People up to 150 kg stand on this top shell, some on one foot. Sizes in mm from the dial axis at floor level, y towards the toes. The deck's top is 70 up. A ribbed steel tray, welded under it from y = −316 to −93, and outside x = ±88 to −25, carries the load; the deck must be flat there. A dial drum 190 across sits at the origin. Its three screw bosses end 63 up, on a 65 radius at 90°, 215° and 325°, and take 2.9 tapping screws from below. A 2.9 spindle turns on the axis while the platform moves 1 up or down and tilts a little. The base pan's rim is 43 up and reaches x = ±142 at y = −44, and y = −318. Splashes must not run in, yet nothing may touch, and a thumb must reach a wheel at the heel, 17 up. Body limit 330 × 500. 50,000 a year.

With the tray carrying the bending, the deck can be thin: 1.2 mm DC01, drawn in one piece and powder coated once the tray is welded in. The shell is 296 × 447 mm, with a nose that follows the dial.

The skirt is 45 mm deep. It ends 25 mm above the floor, so it laps the base rim by 18 mm against splashes and leaves the thumb room below. At the base's widest point about 5 mm stays free on each side.

The bosses end 7 mm below the deck's top, so the deck has a well of that depth. Its side slopes at 30° with 6 mm radii, which draws easily, and its 87 mm radius hides under the drum. Three 3.6 mm holes in its floor pass the screws. The spindle gets a 12 mm hole, about 4.5 mm clear all round, so a tilted platform cannot rub it. The outer edge has an 8 mm radius for bare feet.

The model, in CadQuery:

```python
"""Platform, turned over about the y axis: z runs down from the deck's top, which is 70 above the floor."""

from math import cos, radians, sin, tan
import cadquery as cq

SKIRT = 45
EDGE_R = 8
SHOULDER_ANGLE = 30
HEEL_BOW = 2000
DECK_PLAN = dict(half=147.5, heel_half=116.5, heel=-327, side_r=1200, corner_r=27, shoulder_r=48, nose_r=116.5)
SHELL = 1.2
WELL_R = 87
WELL_DEPTH = 7
SPINDLE_HOLE = 12
WELL = (WELL_DEPTH, 30, 6)  # depth, slope and radius
SCREW_HOLE = 3.6
SCREWS = [(65 * cos(radians(a)), 65 * sin(radians(a))) for a in (90, 215, 325)]  # uneven, to fit one way only
DECK_HOLES = [(0, 0, SPINDLE_HOLE), *[(x, y, SCREW_HOLE) for x, y in SCREWS]]


def plan(half, heel_half, heel, nose_r, side_r, corner_r, shoulder_r):
    """Bowed heel and sides, and straight shoulders that run into a nose round the dial."""
    apex = nose_r / sin(radians(SHOULDER_ANGLE))
    shoulder = (half, apex - half / tan(radians(SHOULDER_ANGLE)))
    outline = (
        cq.Workplane("XY")
        .moveTo(*shoulder)
        .radiusArc((heel_half, heel), side_r)
        .radiusArc((-heel_half, heel), HEEL_BOW)
        .radiusArc((-half, shoulder[1]), side_r)
        .lineTo(0, apex)
        .close()
    )
    return (
        cq.Sketch()
        .face(outline.val())
        .vertices("<Y").fillet(corner_r).reset()
        .vertices("<X or >X").fillet(shoulder_r).reset()
        .vertices(">Y").fillet(nose_r).reset()
        .wires()
        .val()
    )


def pan(outline, height, edge_r, well_r, depth, slope, r, inset):
    """A drawn pan as a full body, closed side down: its outside, or with inset = SHELL its inside."""
    profile = outline.offset2D(-inset)[0] if inset else outline
    mouth_r = well_r + inset * tan(radians(slope / 2))
    well = cq.Solid.makeCone(mouth_r, mouth_r - depth / tan(radians(slope)), depth, cq.Vector(0, 0, inset))
    return (
        cq.Workplane("XY")
        .add(profile)
        .toPending()
        .extrude(height - inset)
        .translate((0, 0, inset))
        .edges("<Z")
        .fillet(edge_r - inset)
        .cut(well)
        .faces("%CONE").edges("<Z")
        .fillet(r + SHELL - inset)
        .faces("%CONE").edges(">Z")
        .fillet(r + inset)
    )


def platform_form(inset=0):
    return pan(plan(**DECK_PLAN), SKIRT, EDGE_R, WELL_R, *WELL, inset)


platform = platform_form().cut(platform_form(SHELL))
for x, y, d in DECK_HOLES:
    platform = platform.cut(cq.Workplane("XY").center(x, y).circle(d / 2).extrude(SKIRT))

result = platform
```
